The drawer of a mains-heated oven runs on greased balls, which are no dependable earth. A sliding contact on the chamber's earthed floor must therefore touch the tray's underside throughout the 225 mm stroke.

The tray's underside runs 10.2 mm above the floor. Beside its slots it has a plain border, flat from 136 to 148 mm right of the centreline. Take the rear face of the mouth plate as the datum for depth. With the drawer shut, the tray reaches from 12.4 mm in front of it to 237.6 behind; with the drawer open, its rear edge is 12.6 behind. The plate is 2 mm thick, and the mouth's lower edge stands 2.2 mm above the floor.

The tray can be taken out and must go back in from the front without catching the contact. As little as 5 N moves the drawer by hand, so drag should be small beside that. The contact sees up to 280 °C and flux fumes. 2,000 are needed a year.

Contact over the whole stroke fixes the place: only the first 10 mm or so behind the mouth plate always has tray above it. I put the nose about 6 mm behind the plate and let the spring run back from there to a 20 mm foot, spot welded to the 0.8 mm stainless floor.

The leaf is 301 spring steel, 0.6 mm thick, laser cut and bent. Its 10 mm width fits the 12 mm flat border. The root is bent 5° beyond the working position, so the tray presses the nose down by 3.9 mm over a 45 mm arm. That gives 3 x 193,000 x 0.18 x 3.9 / 45³ = 4.5 N, and 4.5 x 45 / 0.6 = 340 MPa at the root, which hard 301 carries. At a friction of 0.3 the drag is 1.4 N.

In front of the nose the leaf slopes down by 7 mm over 10. Even when it springs up with the tray out, its tip stays about 2 mm below the tray's level, so the returning tray rides up the slope. The nose is rounded to slide.

CAD program (FreeCAD, mm):

```python
"""Earth leaf, drawn as the tray presses it; it is made with its root bent 5 degrees further up. It stands on the chamber's floor, z = 0, and wipes the tray's underside, over y = 0, through the whole stroke. The origin lies 6 mm behind the mouth plate's rear face and 142 mm right of the centreline."""

import math

import FreeCAD as App
import Part
from FreeCAD import Vector

TRAY_Z = 60
LEAF_T, LEAF_W, LEAF_R = 0.6, 10, 3  # the leaf that earths the drawer
LEAF_FOOT, LEAF_L = 20, 45
LEAF_LEAD, LEAF_DROP = 10, 7  # its tip stays under the tray's level when the drawer is out
LINER_T = 0.8
LINER_FLOOR = 49


def rounded(corners):
    """Closed wire through the corners (point, radius); a radius of 0 leaves the corner sharp."""
    bends = []
    for k, (p, r) in enumerate(corners):
        if r == 0:
            bends.append((p,))
            continue
        a = (corners[k - 1][0] - p).normalize()
        b = (corners[(k + 1) % len(corners)][0] - p).normalize()
        half = a.getAngle(b) / 2
        reach = r / math.tan(half)
        middle = p + (a + b).normalize() * (r / math.sin(half) - r)
        bends.append((p + a * reach, middle, p + b * reach))
    edges = []
    for k, bend in enumerate(bends):
        edges.append(Part.LineSegment(bends[k - 1][-1], bend[0]).toShape())
        if len(bend) == 3:
            edges.append(Part.Arc(*bend).toShape())
    return Part.Wire(edges)


def bent(t, *path):
    """Section of a bent strip, in the YZ plane. The corners (y, z) follow one face, with the metal on their left; a third number is an inside radius other than t."""
    face = [Vector(0, c[0], c[1]) for c in path]
    lefts = [Vector(1, 0, 0).cross(b - a).normalize() for a, b in zip(face, face[1:])]
    other = [p + (m + n) * (t / (1 + m.dot(n))) for p, m, n in zip(face, [lefts[0], *lefts], [*lefts, lefts[-1]])]
    face_r, other_r = [0] * len(path), [0] * len(path)
    for k in range(1, len(path) - 1):
        r = path[k][2] if len(path[k]) > 2 else t
        turns_left = lefts[k - 1].cross(lefts[k]).x > 0
        face_r[k], other_r[k] = (r + t, r) if turns_left else (r, r + t)
    corners = list(zip(face, face_r)) + list(zip(other, other_r))[::-1]
    return Part.Face(rounded(corners))


rise = TRAY_Z - LINER_FLOOR - LINER_T - LEAF_T / 2
section = bent(LEAF_T, (-LEAF_LEAD, rise - LEAF_DROP), (0, rise, LEAF_R), (LEAF_L, 0, LEAF_R), (LEAF_L + LEAF_FOOT, 0))
leaf = section.translated(Vector(-LEAF_W / 2, 0, 0)).extrude(Vector(LEAF_W, 0, 0))

result = leaf
Part.show(result)
```
